- Holds a pivot's bush in the thin side wall of a hollow steel bar; two face each other at every pivot.
- Datum: the bar's outer side face, on the pivot's axis. The opposite face is 40 mm away.
- The wall is 2.5 mm thick, with a 20 mm hole chamfered to 24 mm outside.
- The bush is 14 mm outside and 12 mm inside. It goes 8 mm in, and its 20 mm flange lies on the outside.
- Side plates run close to the bar, so nothing but that flange may stand out.
- Load: about 2.5 kN across the axis, reversing slowly.
- The two bores of a pair must be in line.
- 480 needed each year.

A 2.5 mm wall can't hold an 8 mm long bush, so the boss adds length inside the bar, where there is room. It is 10 mm long: the bush sits in it fully, with 2 mm beyond. On the bush, 2,500 N over 12 x 8 mm are 26 MPa, modest for a slow pivot.

The outside is 19.9 mm, a slip fit in the bar's hole. With the bore turned to 13.7 mm that leaves a wall of 3.1 mm, enough to stand welding. The weld fills the chamfer round the hole and is dressed flush, so the bush's flange lies flat.

S355 matches the bar and welds without trouble. The boss is turned and parted off the bar, with a chamfer to enter the hole and a lead-in for the bush. Welding distorts the bore, so each pair is welded on a mandrel and reamed in line afterwards. A bore turned to 14 mm at once would leave the reamer no metal to true it with. So it is turned to 13.7 mm, and the remaining 0.3 mm is reamed out to 14 H7 after welding. The lead-in is turned 0.65 mm deep, of which the reamer leaves 0.5 mm for the bush.

The part in FreeCAD (millimetres):

```python
"""Bar boss."""

import FreeCAD as App
import Part
from FreeCAD import Vector

LEAD = 0.5  # lead-in chamfer of seats and shaft ends
BOSS_D = 20
BOSS_L = 10
BUSH_D = 14
REAMING = 0.3  # left in the bore; each pair is reamed in line to 14 H7 after welding


def half_section(points):
    """Points (radius, z) as a face to revolve about the z axis."""
    corners = [Vector(radius, 0, z) for radius, z in points]
    return Part.Face(Part.makePolygon(corners + corners[:1]))


r, bore, mouth = BOSS_D / 2 - 0.05, (BUSH_D - REAMING) / 2, BUSH_D / 2 + LEAD  # the mouth keeps its lead-in when the bore is reamed
boss = half_section([(bore, -BOSS_L), (r - LEAD, -BOSS_L), (r, LEAD - BOSS_L), (r, 0), (mouth, 0), (bore, bore - mouth)]).revolve(Vector(0, 0, 0), Vector(0, 0, 1), 360)

result = boss
Part.show(result)
```
